The motor's power and feedback cables end at two feed-through sockets under an oil block, where the cabinet's cables plug in from the other side. This part holds the sockets. Datum: the oil block's lower edge and the vertical line through both sockets.

- Oil block: flat front face with M5 threads 6 mm above the edge, 11 mm left and 3 mm right of the line.
- Pump manifold: starts 9 mm right of the line and comes down to the edge.
- Junction box under the manifold: starts 19 mm right of the line and hangs 18 mm below the edge, beside this part.
- Sockets: M25 x 1.5 thread 8 mm long, flange 30 mm across.
- Plugs behind the sockets: 28 mm across for power, 26 mm for feedback. Both must be turned by hand below the oil block.
- Loads: cable weight and the pull of a hand on a plug.
- The motor's earth bond passes through the sockets' shells, and on through this part and its screws to the oil block.
- 60 a year.

Cable weight and a hand's pull are the only loads, so I mill a flat plate, 6 mm thick, from 6061-T6 bar. It hangs from two M5 screws. The sockets screw straight into M25 x 1.5 threads, which saves nuts behind the plate and makes metal contact for the earth bond, provided the threads stay free of anodising. The M5 screws carry the bond on to the oil block but pass through clearance holes, so the plate must be bare under their heads too.

Power sits 25 mm below the edge, so its 28 mm plug clears the oil block by 11 mm. Feedback sits 33 mm lower, which leaves 3 mm between the flanges and 6 mm between the plugs. The plate is 36 mm wide there, with 5.5 mm of metal beside each thread, and ends 1 mm short of the junction box.

Above the sockets the manifold is in the way. The plate narrows on the right to a tab that ends 8 mm from the line, 1 mm short of the manifold, and its wide part starts 7 mm below the edge. The inside corner has a 5.5 mm radius for the cutter.

CAD program (CadQuery, mm):

```python
"""Connector plate."""

import cadquery as cq

UPPER_Z = 331  # height of the motor's and pump's axis in the machine
FAST_CAP_RIGHT = 76
LINK_W = 65
MANIFOLD_HALF = 51
LINK_X = FAST_CAP_RIGHT
SOCKET_X, SOCKET_ZS, SOCKET_PLATE_W, SOCKET_PLATE_T = 132, (255, 222), 36, 6  # power above feedback
SOCKET_SCREWS = [(121, 286), (135, 286)]
CLEARANCE = {5: 5.5}

SOCKET_TOP = UPPER_Z - MANIFOLD_HALF
SOCKET_THREAD = 25
TAB_RIGHT, TAB_TOP, SOCKET_LOW = LINK_X + LINK_W - 1 - SOCKET_X, 13, SOCKET_ZS[1] - SOCKET_PLATE_W / 2 - SOCKET_TOP
SOCKET_PLATE_OUTLINE = [(-SOCKET_PLATE_W / 2, SOCKET_LOW), (SOCKET_PLATE_W / 2, SOCKET_LOW), (SOCKET_PLATE_W / 2, -7), (TAB_RIGHT, -7),
                        (TAB_RIGHT, TAB_TOP), (-SOCKET_PLATE_W / 2, TAB_TOP)]

plate = (
    cq.Workplane("XZ")
    .polyline(SOCKET_PLATE_OUTLINE).close()
    .extrude(-SOCKET_PLATE_T)
    .edges("|Y and (<Z or >Z or >X)").fillet(3)
    .edges("|Y").edges(cq.selectors.NearestToPointSelector((TAB_RIGHT, SOCKET_PLATE_T / 2, -7))).fillet(5.5)
)

# screws
plate = (
    plate.faces("<Y").workplane(origin=(0, 0, 0))
    .pushPoints([(x - SOCKET_X, z - SOCKET_TOP) for x, z in SOCKET_SCREWS])
    .hole(CLEARANCE[5])
)

# sockets
plate = (
    plate.faces("<Y").workplane(origin=(0, 0, 0))
    .pushPoints([(0, z - SOCKET_TOP) for z in SOCKET_ZS])
    .hole(SOCKET_THREAD)
    .faces("<Y").edges(cq.selectors.RadiusNthSelector(-1)).chamfer(0.5)
)

result = plate
```
